In a self-sealing helium coupling, a fixed stem closes the end of a sliding sleeve and pushes open the valve of the opposite port.

Depths are measured inward from the coupling's front face.

- The port's valve needs a flat 12.4 mm disc at depth 0.
- The sleeve has a 10 mm bore and a 60 degree conical metal stop, from 10 mm diameter at 3.28 mm to 10.55 mm at 2.8 mm.
- A rubber seat just outside that stop has an 11.1 mm bore and its front edge at 1.5 mm, rounded 0.3 mm. It should be pressed about 0.3 mm.
- The stem is fixed for life to a plate 2 mm thick, front face at 18.5 mm, with a 3.7 mm central hole.
- Pull on the plate: 610 N at 24 bar, 2.3 kN at four times that.
- The open sleeve, pushed in by 3.9 mm, must pass as much as an 8 mm bore.
- 6,000 a year.

A pull of 2.3 kN has to go through a 3.7 mm hole, and the joint is permanent, so the tail is staked. C10C is ductile enough for that. The stem is turned from bar and zinc plated.

The tail is 3.6 mm in diameter, or 10.2 mm². It carries 60 MPa at working pressure and about 230 MPa at four times that. Staking spreads it to a head 5.4 mm wide and 1.8 mm high. A shoulder on the 4.8 mm shank seats on the plate's front face.

That shank leaves 60 mm² in the 10 mm bore, against the 50 mm² of an 8 mm bore.

The head is 12.4 mm across with a 1.2 mm land. Its 60 degree cone matches the sleeve's stop, so metal sets the closed position and the rubber edge is pressed by 0.3 mm. A 90 degree cone joins the head to the shank.

CAD program (CadQuery, mm):

```python
"""Valve stem. The coupling's front face lies at z = 33.8, and depth runs towards -z."""

import math
import cadquery as cq

EDGE = 0.3  # broken edges
FACE_Z = 33.8
BASE_Z = 13.3
BASE_T = 2
HEAD_D, HEAD_LAND, SEAT_ANGLE, SHANK_D = 12.4, 1.2, 30, 4.8
RIVET_D, RIVET_HEAD_D, RIVET_HEAD_H = 3.6, 5.4, 1.8  # bears 230 MPa at four times the working pressure
SLEEVE_BORE = 10
BASE_TOP = BASE_Z + BASE_T
SEAT_TAPER = 2 * math.tan(math.radians(SEAT_ANGLE))
CONE_TOP = FACE_Z - HEAD_LAND
THROAT_Z = CONE_TOP - (HEAD_D - SLEEVE_BORE) / SEAT_TAPER
SHANK_TOP = THROAT_Z - (SLEEVE_BORE - SHANK_D) / 2
staked = True

head, shank, rivet = HEAD_D / 2, SHANK_D / 2, RIVET_D / 2
stem = (
    cq.Workplane("XZ")
    .polyline([
        (0, BASE_Z), (rivet, BASE_Z), (rivet, BASE_TOP), (shank, BASE_TOP), (shank, SHANK_TOP), (SLEEVE_BORE / 2, THROAT_Z),
        (head, CONE_TOP), (head, FACE_Z - EDGE), (head - EDGE, FACE_Z), (0, FACE_Z),
    ])
    .close()
    .revolve(360, (0, 0, 0), (0, 1, 0))
)
tail_d = RIVET_HEAD_D if staked else RIVET_D
tail = (
    cq.Workplane("XY", origin=(0, 0, BASE_Z))
    .circle(tail_d / 2)
    .extrude(-RIVET_HEAD_H * (RIVET_HEAD_D / tail_d) ** 2)
    .faces("<Z")
    .edges()
    .chamfer(EDGE)
)

result = stem.union(tail)
```
